- The foot of a pump piston: it slides round a flat, nitrided iron swashplate while the piston's ball swivels in it by up to 18°.
- Datum: the ball's centre. The ball is hardened steel, 13.94 mm across, and has a 2 mm oil way through it. The way opens in a flat 3.8 mm across on the ball's tip, so that it still meets a hole in the slipper's middle at 18°. Behind the ball the piston narrows to a 9 mm neck, with a 2 mm fillet between them, which the slipper must clear at 18°. The swashplate's face is 10 mm away.
- The piston pushes with 7.1 kN at 250 bar, which makes 7.5 kN square to the plate.
- On the suction stroke the slipper must pull the piston out. A retainer with 21 mm holes then holds it down, its pressing face 6.25 mm from the datum; the slipper wanders about 1 mm off each hole's centre.
- Neighbouring slippers come as close as 25.3 mm, centre to centre.
- 2,200 rpm, mineral oil, -25 to 90 °C.
- Nine per pump, 27,000 a year.

At 7.5 kN and 2,200 rpm the sole can't simply rub, so oil has to carry most of the load. It comes through the ball and a 1.5 mm hole into a 14 mm pocket in the sole. With the pressure falling across the land round it, the oil acts on π × (12² - 7²) / (2 × ln(12/7)) = 277 mm² and lifts 6.9 kN. The remaining 0.5 kN or so keeps the slipper down on its film.

The sole is 24 mm across, which leaves 1.3 mm to the next slipper at the closest point. It is also wider than the retainer's 21 mm hole, so the retainer presses on its shoulder. The 17 mm neck has 2 mm of room all round in that hole, for a wander of 1.

Bronze suits both hard partners and is soft enough to form. The slipper is turned with a straight lip, which is then swaged over the ball. The lip ends 3 mm past the equator, where the opening has closed from 14 to 12.6 mm, and so pulls the piston out.

The part in build123d (millimetres):

```python
"""Slipper. As swaged over the piston's ball."""

import math
from build123d import *

BALL_R = 7
SOLE_Z, SOLE_R, NECK_R, SHOULDER_Z, LIP_Z = 10, 12, 8.5, 6.3, -3


def on_ball(r, z):
    return math.sqrt(r * r - z * z), z


def turned(profile):
    """A closed profile of (r, z) about z; a third number is the radius of the arc that ends there."""
    with BuildPart() as piece:
        with BuildSketch(Plane.XZ):
            with BuildLine():
                for a, b in zip(profile, profile[1:] + profile[:1]):
                    RadiusArc(a[:2], b[:2], b[2]) if len(b) > 2 else Line(a[:2], b)
            make_face()
        revolve(axis=Axis.Z)
    return piece.part


def cut(places, steps, point=False, clear=0, lead=0):
    """Stepped holes of (diameter, depth), down from each place; clear carries the mouth outward, and lead chamfers it."""
    profile, z = [(0, clear), *[(steps[0][0] / 2 + lead, 0)] * bool(lead)], clear - lead
    for d, depth in steps:
        profile += [(d / 2, z), (d / 2, -depth)]
        z = -depth
    tool = turned(profile + [(0, z - point * d / 2 * math.tan(math.radians(20)))])
    with Locations(*places):
        add(tool, mode=Mode.SUBTRACT)


SOLE_POCKET, SLIPPER_WAY = (14, 0.6), 1.5
lip = [(NECK_R - 0.8, LIP_Z, NECK_R), on_ball(BALL_R, LIP_Z), (BALL_R, 0, -BALL_R)]

with BuildPart() as shoe:
    add(turned([(0, SOLE_Z), (SOLE_R, SOLE_Z), (SOLE_R, SHOULDER_Z), (NECK_R, SHOULDER_Z), (NECK_R, 0), *lip, (0, BALL_R, -BALL_R)]))
    cut([Pos(0, 0, SOLE_Z)], [SOLE_POCKET, (SLIPPER_WAY, SOLE_Z)])

result = shoe.part
```
